- Wheel centre for a small two-wheel-drive robot; 1,200 needed yearly.
- Datum: the gearbox's front face, outward positive.
- Shaft: 2.97 mm diameter, 10 mm long, with a flat 1 mm from its axis over the outer 8 mm. A 5 mm bush stands out by 1 mm.
- The shaft has no outer bearing, so the tread's middle must lie at 2.5 mm.
- A fixed trough, 18.9 mm across, surrounds the gearbox and ends at 1.35 mm.
- A deck edge runs at -8.5 mm; outward there is room to 15 mm.
- A silicone tread, 33 mm outside and 19 mm wide, is moulded on, with a 4.4 mm hole at 5.5 mm for a set screw and its key. It must not walk off sideways, and the mould must be able to set the part's angle.
- Torque: 12.3 mN m rated, 70 mN m stalled. Radial load: 26 N when someone leans on the robot.
- It must come off for service.

To bring the tread over the gearbox, the hub has to be a cup. I turn it from aluminium bar, 27 mm in diameter and 20.5 long, which leaves 3 mm of tread. The cup is 21 mm wide and 9.5 deep. It clears the trough by about 1 mm all round and by 0.65 mm at its end.

The 11 mm end wall holds a 3 mm bore, which sits on 8 mm of shaft. An M4 set screw bears on the flat and takes the torque. Aluminium gives it a thread that survives repeated removal, which plastic would not.

Two grooves, 2 mm wide and 0.5 deep, lock the tread sideways. Six 4 mm holes in the face give the mould's peg a place to set the angle. At full width they would break into the set screw's thread, so after 4 mm they narrow to 2.5 mm, which leaves 0.65 mm of metal beside it.

CAD program (CadQuery, mm):

```python
"""Hub. A cup with a thick end wall; z runs from the open end to the outer face, with the gearbox's front face at z = 7.5; the set screw lies along x."""

from math import radians, tan
import cadquery as cq

DRILL_POINT = 118
HUB_D, HUB_L, HUB_CHAMFER = 27, 20.5, 0.4
CUP_D, CUP_DEPTH = 21, 9.5
HUB_BORE = 3  # for a 3 mm D-shaft
HUB_HOLES, HUB_HOLE_D, HUB_HOLE_PCD = 6, 4, 15.6
HUB_HOLE_DEPTH, HUB_HOLE_NECK = 4, 2.5  # the holes narrow to pass the set screw
KEY_GROOVES, KEY_GROOVE_W, KEY_GROOVE_DEPTH = (4, 7.5), 2, 0.5  # they key the tyre
M4 = 4
M4_CORE = 3.3
SET_SCREW_Z = 13
SET_THREAD_END, SET_DRILL_END = 0.6, -0.5  # from the axis


def point_length(d, angle=DRILL_POINT):
    return d / 2 / tan(radians(angle / 2))


hub = (
    cq.Workplane("XY")
    .circle(HUB_D / 2)
    .extrude(HUB_L)
    .cut(cq.Workplane("XY").circle(CUP_D / 2).extrude(CUP_DEPTH))
    .faces("<Z or >Z")
    .edges()
    .chamfer(HUB_CHAMFER)
)

for z in KEY_GROOVES:
    groove = (
        cq.Workplane("XY", origin=(0, 0, z))
        .circle(HUB_D / 2)
        .circle(HUB_D / 2 - KEY_GROOVE_DEPTH)
        .extrude(KEY_GROOVE_W)
    )
    hub = hub.cut(groove)

hub = hub.faces(">Z").workplane(origin=(0, 0, HUB_L)).hole(HUB_BORE)
hub = (
    hub.edges("%CIRCLE")
    .edges(cq.selectors.RadiusNthSelector(0))
    .edges("<Z")
    .chamfer(HUB_CHAMFER)
)

hub = (
    hub.faces(">Z")
    .workplane(origin=(0, 0, HUB_L))
    .polarArray(HUB_HOLE_PCD / 2, 180 / HUB_HOLES, 360, HUB_HOLES)
    .cboreHole(HUB_HOLE_NECK, HUB_HOLE_D, HUB_HOLE_DEPTH)
)

set_screw_hole = (
    cq.Workplane("XZ", origin=(0, 0, SET_SCREW_Z))
    .polyline(
        [
            (SET_DRILL_END - point_length(M4_CORE), 0),
            (SET_DRILL_END, M4_CORE / 2),
            (SET_THREAD_END, M4_CORE / 2),
            (SET_THREAD_END, M4 / 2),
            (HUB_D, M4 / 2),
            (HUB_D, 0),
        ]
    )
    .close()
    .revolve(360, (0, 0), (1, 0))
)

result = hub.cut(set_screw_hole)
```
